This part alone holds a 42 g button-pushing box to paint, tile or plastic in dry rooms. The owner presses it on once, without tools.

Datum: centre of the box's underside, arm toward -y. The underside is flat over 42.1 x 36.1 mm, with corners of about R6.1. A slot 5.3 mm wide runs from the front edge back to y -5.8. Four openings of 1.9 x 4 mm lie near the short sides, centred 19.3 mm from the middle, and two holes of 1.6 mm farther in. A 4 mm thick arm swings down through the slot, past the wall surface, and must never touch this part.

Each press lifts the box with 8 N at y -24.8 mm, or 13 N if the motor stalls, for a second or two. On some appliances the front 10 mm of the box overhangs an edge and has nothing to stick to. Half a million a year.

The load lifts the front edge, so the part needs area and some give over uneven paint. Double-sided foam, 1 mm thick, offers both, and a steel-rule die cuts it in one stroke.

The outline is 40.8 x 34.8 mm, which keeps its edge out of sight and away from fingers. Its slot is 6.7 mm wide, so the arm clears the adhesive by 1.35 mm on each side. The slot's corners are rounded to 1.1 mm.

About 1,310 mm2 remain against the appliance, and 1,280 against the box with its openings. At 8 N the front edge sees 8/1,310 + 8 x 25.5/6,900 = 0.036 MPa, and about 0.06 MPa with 10 mm overhanging. If the motor stalls, 13 N raises these to 0.058 and about 0.10 MPa. These are short pulls, but the bond on weak paint still has to be tested, at 13 N and with the overhang.

CAD program (FreeCAD, mm):

```python
"""Base tape. z = 0 is the face on the appliance; the box's underside, the brief's datum, is at z = 1. The arm is toward -y."""

import FreeCAD as App
import Part
from FreeCAD import Vector

LENGTH = 43
WIDTH = 37
CORNER_R = 6.5
TAPE_T, TAPE_INSET = 1, 1.1
SLOT_W = 4.5
SLOT_BACK_Y = -6.2  # back of the box's slot at its top, where it is smallest; the tape's slot ends TAPE_INSET behind it


def slot_outline(grow=0.0):
    """The arm's slot in plan, open toward the front."""
    width = SLOT_W + 2 * grow
    return Part.makePlane(width, WIDTH / 2, Vector(-width / 2, SLOT_BACK_Y + grow - WIDTH / 2, 0))


def upright_edges(shape):
    return [e for e in shape.Edges if e.BoundBox.ZLength > TAPE_T / 2]


tape = Part.makeBox(
    LENGTH - 2 * TAPE_INSET,
    WIDTH - 2 * TAPE_INSET,
    TAPE_T,
    Vector(-LENGTH / 2 + TAPE_INSET, -WIDTH / 2 + TAPE_INSET, 0),
)
tape = tape.makeFillet(CORNER_R - TAPE_INSET, upright_edges(tape))
tape = tape.cut(slot_outline(TAPE_INSET).extrude(Vector(0, 0, TAPE_T)))
tape = tape.makeFillet(TAPE_INSET, [e for e in upright_edges(tape) if abs(e.CenterOfMass.x) < SLOT_W])

result = tape
Part.show(result)
```
